The open back of a tilting camera head needs a removable cover. Sizes in mm from the tilt axis: x toward the camera's face, y along the axis, z up.

- The head is 180 long, y = -90 to 90. Its ends are half round at the back, radius 26.8, with flats at z = ±26.8 running forward to the face at x = 27.
- Leave free a recess in the face, y = -79 to -60, back to x = 20.
- Leave free a sloping fan grille, y = 16 to 78, which leans back to x = 2 at the top.
- M2.5 threads wait in the underside at x = 12, y = -86 and 87.
- Camera, lamps and fan give off 6 W, and the camera sits near y = -19. The fan needs a way through for its air.
- A tray lies 41 below the axis; the head tilts from 10° down to 100° up.
- 25 a year, used outdoors.

The head's outline is a U, so the cover is one sheet wrapped round it. It is laser-cut flat with its notches and rolled to an outside radius of 28 mm. 5052 takes the bend, and 1.21 mm keeps the moving head light. 5052 needs no coating outdoors.

The flats run forward to the face, so top, back and underside are one piece without a seam. The front edge is notched for the recess, and the upper flat is cut away over the grille. The outermost corner is 38.9 mm from the axis, so it clears the tray at any tilt.

Five 5 mm vents sit in the back between y = -66 and -30. The fan is at the other end, so its air has to pass the camera. They are drilled after rolling, which keeps them round.

Two M2.5 screws from below hold the cover.

CAD program (CadQuery, mm):

```python
"""Camera cover."""

from math import radians, tan
import cadquery as cq

CLEAR = {2: 2.4, 2.5: 2.9, 3: 3.4, 4: 4.5, 5: 5.5, 6: 6.6}
HEAD_Y = 90
HEAD_R = 28
HEAD_FRONT = 27
HEAD_COVER_T = 1.21
HEAD_STEP = (-79, -60, 20)
GRILLE_Y = 47
GRILLE_W = 62
GRILLE_LEAN = 25
HEAD_COVER_SCREWS = [(12, -86), (12, 87)]

HEAD_CORE = HEAD_R - HEAD_COVER_T
HEAD_VENTS = [(-66 + 9 * k) for k in range(5)]


def make_camera_cover():
    cover = (
        cq.Workplane("XZ")
        .moveTo(HEAD_FRONT, -HEAD_R)
        .lineTo(0, -HEAD_R)
        .threePointArc((-HEAD_R, 0), (0, HEAD_R))
        .lineTo(HEAD_FRONT, HEAD_R)
        .lineTo(HEAD_FRONT, HEAD_CORE)
        .lineTo(0, HEAD_CORE)
        .threePointArc((-HEAD_CORE, 0), (0, -HEAD_CORE))
        .lineTo(HEAD_FRONT, -HEAD_CORE)
        .close()
        .extrude(HEAD_Y, both=True)
    )
    step = cq.Workplane("XY", origin=(HEAD_STEP[2], HEAD_STEP[0], 0)).box(
        HEAD_R, HEAD_STEP[1] - HEAD_STEP[0], 2 * HEAD_R + 2, centered=(False, False, True)
    )
    grille = cq.Workplane(
        "XY", origin=(HEAD_FRONT - 2 * HEAD_CORE * tan(radians(GRILLE_LEAN)), GRILLE_Y, 0)
    ).box(HEAD_R, GRILLE_W, HEAD_R, centered=(False, True, False))
    screws = (
        cq.Workplane("XY", origin=(0, 0, -HEAD_R))
        .pushPoints(HEAD_COVER_SCREWS)
        .circle(CLEAR[2.5] / 2)
        .extrude(HEAD_COVER_T)
    )
    vents = (
        cq.Workplane("YZ", origin=(-HEAD_R, 0, 0))
        .pushPoints([(y, 0) for y in HEAD_VENTS])
        .circle(5 / 2)
        .extrude(3)
    )
    return cover.cut(step).cut(grille).cut(screws).cut(vents)


result = make_camera_cover()
```
